200,000 a year of this one: the compound gear between motor and axle in a toy's driven foot.

It turns on a fixed 2 mm steel pin. Let z run along that pin, from the plane of the motor's worm. The worm is moulded nylon with one start, module 0.4 and 4.8 pitch diameter; its axis crosses 6.4 from the pin's. The axle gear has 30 teeth of module 0.5, 20°, shifted −0.3. It lies 9.9 from the pin, from z = 8.2 to 11.4. The motor's can reaches up to z = 7.5, beside the pin. Fixed faces at z = −1.7 and 11.6 limit the gear endways.

The motor runs at up to 8,600 rpm and the axle should get a sixtieth of that. A clutch limits the axle to 0.04 N m, either way. It is greased once, for life.

Sixty to one splits into 20 at the worm and 3 at the axle gear. The distances then settle the teeth: 20 of module 0.4, and 10 of module 0.5. I mould both rows in one piece of acetal, which runs well on steel and against the nylon worm and needs no joint between the rows.

The worm row is 3.0 wide with straight teeth, so it leaves the mould without turning. It touches the worm only near its middle, which will do here: 0.04 N m/7.5 mm = 5.3 N at the pinion is only 5.3 N × 2.5/4 = 3.3 N at the worm.

Ten teeth would be undercut, so the pinion is shifted +0.3, which thickens its roots and matches the axle gear's −0.3. It runs from z = 6 to 11.2, and 3.0 of that meets the axle gear. A solid neck joins the rows. The bore is 2.12 for free running, and the end faces leave 0.6 of play in all.

The model, in CadQuery:

```python
"""Foot worm wheel."""

import math
import cadquery as cq

DRAFT = 1.0
MODULE = 0.5
WORM_MODULE = 0.4
BACKLASH = 0.06
SHIFT = 0.3
PINION_TEETH = 10
FOOT_WORM = (20, 6.6)
WORM_WHEEL_FACE = 1.5
FOOT_PINION = (6, 11.2)
PIN = 2


def polar(radius, angle):
    return radius * math.cos(math.radians(angle)), radius * math.sin(math.radians(angle))


def gear(teeth, shift, z0, z1, module=MODULE):
    """An involute spur gear, 20 degrees, with a tooth on +x."""
    pitch, pressure = module * teeth / 2, math.radians(20)
    base, tip, root = pitch * math.cos(pressure), pitch + module * (0.95 + shift), pitch - module * (1.25 - shift)
    involute = lambda angle: math.tan(angle) - angle
    thick = module * (math.pi / 2 + 2 * shift * math.tan(pressure)) - BACKLASH
    half = lambda r: math.degrees(thick / 2 / pitch + involute(pressure) - involute(math.acos(min(base / r, 1))))
    middle = (max(root, base) + tip) / 2
    profile = cq.Workplane("XY", origin=(0, 0, z0)).moveTo(*polar(root, -half(root)))
    for k in range(teeth):
        angle = 360 * k / teeth
        if k:
            profile = profile.lineTo(*polar(root, angle - half(root)))
        profile = (
            profile.threePointArc(polar(middle, angle - half(middle)), polar(tip, angle - half(tip)))
            .lineTo(*polar(tip, angle + half(tip)))
            .threePointArc(polar(middle, angle + half(middle)), polar(root, angle + half(root)))
        )
    return profile.close().extrude(z1 - z0)


teeth = FOOT_WORM[0]
pinion_teeth = PINION_TEETH
shift = SHIFT
pinion = FOOT_PINION

# The round boss between the gears grows by the draft toward the worm wheel
boss_length = pinion[0] - WORM_WHEEL_FACE
boss_radius = MODULE * (pinion_teeth + 2.2 + 2 * shift) / 2
boss = (
    cq.Workplane("XY", origin=(0, 0, WORM_WHEEL_FACE))
    .circle(boss_radius + boss_length * math.tan(math.radians(DRAFT)))
    .extrude(boss_length, taper=DRAFT)
)

result = (
    gear(teeth, 0, -WORM_WHEEL_FACE, WORM_WHEEL_FACE, WORM_MODULE)
    .union(boss)
    .union(gear(pinion_teeth, shift, *pinion))
    .faces(">Z")
    .workplane(origin=(0, 0, pinion[1]))
    .hole(PIN + 0.12)
)
```
